Between a cinema camera's metal base and the plastic riser it stands on, a thin layer is needed to stop the camera from twisting on its screws.

- The riser's top is 48 x 46 mm with 4 mm corners, and the layer may cover all of it.
- Two 1/4-20 screws with nylon locking patches pass through, 26 mm apart, 3 mm ahead of the riser's middle.
- The screws stand 5.4 mm above the riser. The camera's sockets are 5.5 mm deep, and by their standard a screw should enter no more than 4.5 mm.
- The joint is clamped hard and must not creep loose under rotor vibration.
- 40 a year, outdoors.

Rubber grips both metal and plastic, and EPDM stands up to weather. The thickness follows from the screws: 5.4 mm less 4.5 mm asks for at least 0.9 mm, so the pad is 1 mm thick and the screws enter 4.4 mm before it is squeezed. It may give only 0.1 mm before they pass 4.5 mm: on the first camera, measure the gap between riser and camera after a day, once the screws have been tightened again, and if it is under 0.9 mm, cut the pad from 1.5 mm sheet. Even with no pad the screws would stop 0.1 mm short of the sockets' floor. A pad thicker than that needs would cost thread and let the camera rock.

It covers the riser's whole top for the most friction, with 6.8 mm holes that clear the 6.35 mm screws. The outline is flat and simple, so it is laser-cut from sheet. Clamping alone holds it; it needs no adhesive. But clamped rubber relaxes and the screws lose some of their pull, so tighten them again after a day and check them before flights. Their nylon patches keep them from turning in between.

The part in CadQuery (millimetres):

```python
"""Camera pad. The riser's middle is at y = -17, -y is ahead, and z = 0 is the riser's top."""

import cadquery as cq

SIDES = (1, -1)
TRIPOD_CLEAR = 6.8
RISER_W = 48
RISER_L = 46
RISER_Y = -17
CAMERA_PAD_T = 1
CAMERA_SCREWS = [(a * 13, -20) for a in SIDES]

pad = (
    cq.Workplane("XY")
    .center(0, RISER_Y)
    .rect(RISER_W, RISER_L)
    .extrude(CAMERA_PAD_T)
    .edges("|Z")
    .fillet(4)
)
screw_holes = (
    cq.Workplane("XY")
    .pushPoints(CAMERA_SCREWS)
    .circle(TRIPOD_CLEAR / 2)
    .extrude(CAMERA_PAD_T)
)

result = pad.cut(screw_holes)
```
